A mower's knife carrier must be fixed to the engine's shaft, and come off for sharpening without disturbing that joint.

Datum: top face of the carrier, z up.

- Shaft: 25.4 mm, pointing down, ends at z = 10. Its 6.35 mm square key covers z = 15 upward.
- A belt pulley with a 50 mm hub ends at z = 50. A bolt in the shaft's end, with a washer 46 mm across, clamps everything up against it.
- Carrier: 6 mm thick, centre hole 50.2 mm, four holes for M10 bolts on an 82 mm circle.
- A belt guard has its underside at z = 26, with a 56 mm hole.
- Torque 30 N m at 2,280 rpm, 31 N m at its peak, with shocks from stones.
- Wet grass. One per machine, 400 a year.

I make this a flanged sleeve, 50 mm from carrier to pulley. The 110 mm flange takes four M10 threads, and its 14 mm thickness gives them 1.4 diameters. It ends 12 mm below the belt guard, and the 50 mm body passes the guard's hole with 3 mm all round.

A pilot of 49.9 mm centres the carrier. It is 5 mm long, so it stays 1 mm inside the 6 mm carrier. The end washer bears on the pilot within the carrier's hole, and the carrier drops off with its own four bolts.

The key works over 35 mm: 31,000 / 12.7 / (2.65 × 35) = 26 MPa, which leaves C45 a wide margin for shocks.

Pilot, flange face and bore are turned in one chucking, because any run-out between them would shake the knives. The keyway is then broached right through and the flange tapped.

The part in OpenSCAD (millimetres):

```openscad
// Cutter hub. z = 0 is the face on the carrier.

$fn = 192;
eps = 0.01;

LEAD_IN = 0.5;  // chamfer of bores and shaft ends
CRANK_D = 25.4;
CRANK_KEY = 6.35;
CUT_NOW = 78;
KNIFE_T = 5;
CARRIER_Z = CUT_NOW + KNIFE_T + 1;
CARRIER_T = 6;
CARRIER_PCD = 82;
HUB_D = 50;
HUB_FLANGE = 110;
HUB_FLANGE_T = 14;
HUB_PILOT = 5;
BELT_Z = 150;
PULLEY_W = 20;
PULLEY_Z = BELT_Z - PULLEY_W / 2;
HUB_LEN = PULLEY_Z - CARRIER_Z - CARRIER_T;
HUB_FILLET = 2;
KEYWAY_DEPTH = 15.6;  // from the axis of the bore
BOLT_D = 10;

// A bore with a lead-in at both ends, and its keyway on the +x side.
module keyed_bore(bore, key, depth, low, high) {
    r = bore / 2;
    rotate_extrude()
        polygon([
            [0, low - eps], [r + LEAD_IN, low - eps], [r + LEAD_IN, low],
            [r, low + LEAD_IN], [r, high - LEAD_IN],
            [r + LEAD_IN, high], [r + LEAD_IN, high + eps], [0, high + eps]
        ]);
    translate([0, -key / 2, low - eps])
        cube([depth, key, high - low + 2 * eps]);
}

module hub_body() {
    rotate_extrude()
        polygon(concat(
            [
                [0, -HUB_PILOT],
                [HUB_D / 2 - 0.55, -HUB_PILOT],
                [HUB_D / 2 - 0.05, 0.5 - HUB_PILOT],
                [HUB_D / 2 - 0.05, 0],
                [HUB_FLANGE / 2, 0],
                [HUB_FLANGE / 2, HUB_FLANGE_T - 0.5],
                [HUB_FLANGE / 2 - 0.5, HUB_FLANGE_T]
            ],
            [for (i = [0 : 24])
                let (a = 270 - 90 * i / 24)
                [HUB_D / 2 + HUB_FILLET * (1 + cos(a)),
                 HUB_FLANGE_T + HUB_FILLET * (1 + sin(a))]],
            [
                [HUB_D / 2, HUB_LEN - 0.5],
                [HUB_D / 2 - 0.5, HUB_LEN],
                [0, HUB_LEN]
            ]
        ));
}

difference() {
    hub_body();
    keyed_bore(CRANK_D, CRANK_KEY, KEYWAY_DEPTH, -HUB_PILOT, HUB_LEN);
    for (k = [0 : 3])
        rotate([0, 0, 45 + 90 * k])
            translate([CARRIER_PCD / 2, 0, -eps])
                cylinder(d = BOLT_D, h = HUB_FLANGE_T + 2 * eps);
}
```
